The sprayer's control box is an open tray of 5052 aluminium with 2 mm walls, 456 × 166 mm inside, all ending at one height. It needs a flat seat round its mouth for a foam gasket and a screwed lid. That seat is this part.

The gasket is 4.5 mm foam, squeezed to 3 mm by M4 screws that tighten on spacers 10 mm across. The screws come from above, and nobody can hold a nut below. The lid has the seat's outline and must lift out through a hatch that leaves 500 × 225 mm, seen from above. Electronics fill the box right up to its walls, so the mouth must stay fully open.

Rain and hose water reach the box. Build rate: 150 a year.

The seat is one flat frame, laser cut from 2 mm 5052 like the box, so it can be welded to the tray's walls all round. Cut in one piece, it has no corner joints for water to find.

Its opening is 456 × 166 mm, flush with the walls inside. The outline is 496 × 210 mm: the widest that lets the lid out through the 500 mm hatch, with 2 mm to spare at each end. That leaves strips of 20 and 22 mm for the foam.

Ten 5.4 mm holes take self-clinching M4 nuts, pressed in from below, so no one has to hold them. They lie along the two long sides, 105 mm apart and 10 mm outside the walls. There the nuts clear the walls and the spacers sit fully on the metal. Corners have a 10 mm radius.

The part in OpenSCAD (millimetres):

```openscad
// Box rim.

$fn = 96;
eps = 0.01;

SIDES = [-1, 1];  // rear, front
CLINCH_M4 = 5.4;  // hole for self-clinching fasteners
BOX_END = 228;
BOX_Y = [1263, 1433];
BOX_T = 2;
BOX_LIP = 20;
LID_SCREWS = [for (k = [-2:2], i = [0, 1]) [105 * k, BOX_Y[i] + SIDES[i] * 10]];  // all are reached through the hatch, and the lid comes out there

BOX_MID = (BOX_Y[0] + BOX_Y[1]) / 2;
BOX_INSIDE = [BOX_Y[0] + BOX_T, BOX_Y[1] - BOX_T];

// A centred rectangle, its corners rounded by r.
module rounded_rectangle(size, r) {
    offset(r = r)
        square([size[0] - 2 * r, size[1] - 2 * r], center = true);
}

// A block between the limits x, y and z, its upright edges rounded by r.
module block(x, y, z, r) {
    translate([(x[0] + x[1]) / 2, (y[0] + y[1]) / 2, z[0]])
        linear_extrude(height = z[1] - z[0])
            rounded_rectangle([x[1] - x[0], y[1] - y[0]], r);
}

// Round holes through the thickness t.
module pierce(d, points, t) {
    for (p = points)
        translate([p[0], p[1], -eps])
            cylinder(d = d, h = t + 2 * eps);
}

module box_cover(t, hole) {
    difference() {
        block([-BOX_END - BOX_LIP, BOX_END + BOX_LIP],
              [BOX_Y[0] - BOX_LIP, BOX_Y[1] + BOX_LIP],
              [0, t], 10);
        pierce(hole, LID_SCREWS, t);
    }
}

module frame() {
    difference() {
        box_cover(BOX_T, CLINCH_M4);
        translate([0, BOX_MID, -eps])
            linear_extrude(height = BOX_T + 2 * eps)
                rounded_rectangle([2 * BOX_END, BOX_INSIDE[1] - BOX_INSIDE[0]], 3);
    }
}

frame();
```
